Design the hub that fixes a crane's fork carrier to its 60 mm swivel shaft. One is welded into the upper arm of the carrier and one, turned over, into the lower arm, so 80 a year.

Take the arm's face toward the shaft bearings as zero and count away from them:
- The arm is 20 mm thick with a round hole of 100.4 mm. Its end is rounded about the hole, 150 mm across.
- On the upper hub, a thrust bearing washer, 60 mm bore and 85 mm outside, presses at zero with 14 kN.
- The swivel gear's hollow shaft begins at 90 mm.
- Sideways, the fork plate is 155 mm from the axis.

Turning takes up to 975 N·m, shared by both hubs, in both directions. The overhanging pallet pushes each hub sideways with 20 kN. The shaft is ground stock without shoulders and slides in last, so the hub must also hold it lengthwise and take out the play. Keys are to DIN 6885.

The hub must grip a plain shaft, so it needs length for a key and wall for set screws. It is turned from S355 bar, because it has to weld to the arm.

A 100 mm spigot, 20 mm long, fills the arm's hole and ends flush with its face, where the thrust washer finds its seat. Beyond the arm the hub grows to 140 mm for another 50 mm. The arm reaches only 5 mm past that shoulder, so the weld round it gets a 3 mm throat, with legs of just over 4 mm. It carries the 14 kN: 440 mm at a 3 mm throat is about 11 MPa. The spigot has 0.2 mm of room all round, so the weld takes the sideways 20 kN too, about 15 MPa on average. Both are low for S355. The total of 70 mm leaves 20 mm to the gear.

An 18 mm keyway runs right through. With a 63 mm key in each hub, 975 N·m presses the key's side with about 90 MPa.

Two M12 set screws stand at right angles, one on the key and one on the shaft. They take out the play and stop the shaft sliding. The 40 mm wall hides a 35 mm screw. Both hubs are bored to 60.04 mm in line after welding. The thrust washer's seat is skimmed square in the same setting, as the weld pulls it out of true. Then both hubs are broached.

The part in FreeCAD (millimetres):

```python
"""Fork hub."""

import FreeCAD as App
import Part
from FreeCAD import Vector

KEYS = {40: (12, 8, 5, 3.3), 44: (12, 8, 5, 3.3), 50: (14, 9, 5.5, 3.8), 60: (18, 11, 7, 4.4)}  # DIN 6885 by shaft: width, height, depth in shaft, depth in hub
BIG_SHAFT_D = 60
HUB_BORE = BIG_SHAFT_D + 0.04  # keyed hubs slide along ground shafting of stock size
LEAD = 1
FORK_LUG_T, HUB_D, HUB_R, HUB_T, HUB_SPIGOT = 20, 150, 70, 50, 100
RIGHT = Vector(1, 0, 0)
BACK = Vector(0, 1, 0)


def hub_keyway(d, z0, z1):
    width, _, _, depth = KEYS[d]
    return Part.makeBox(d / 2 + depth, width, z1 - z0, Vector(0, -width / 2, z0))


def turned(profile):
    """A plain turned piece from its half section (radius, z)."""
    points = [Vector(r, 0, z) for r, z in profile]
    face = Part.Face(Part.makePolygon(points + points[:1]))
    return face.revolve(Vector(0, 0, 0), Vector(0, 0, 1), 360)


FORK_HUB = [(HUB_BORE / 2, LEAD), (HUB_BORE / 2 + LEAD, 0), (HUB_SPIGOT / 2 - LEAD, 0), (HUB_SPIGOT / 2, LEAD), (HUB_SPIGOT / 2, FORK_LUG_T), (HUB_R, FORK_LUG_T), (HUB_R, FORK_LUG_T + HUB_T - 2),
            (HUB_R - 2, FORK_LUG_T + HUB_T), (HUB_BORE / 2 + LEAD, FORK_LUG_T + HUB_T), (HUB_BORE / 2, FORK_LUG_T + HUB_T - LEAD)]
HUB_SCREWS = [Part.makeCylinder(12 / 2, HUB_D, Vector(0, 0, FORK_LUG_T + HUB_T / 2), way) for way in (RIGHT, BACK)]  # one bears on the key, one on the shaft

hub = turned(FORK_HUB)
hub = hub.cut(hub_keyway(BIG_SHAFT_D, 0, FORK_LUG_T + HUB_T))
for screw in HUB_SCREWS:
    hub = hub.cut(screw)

result = hub.removeSplitter()
Part.show(result)
```
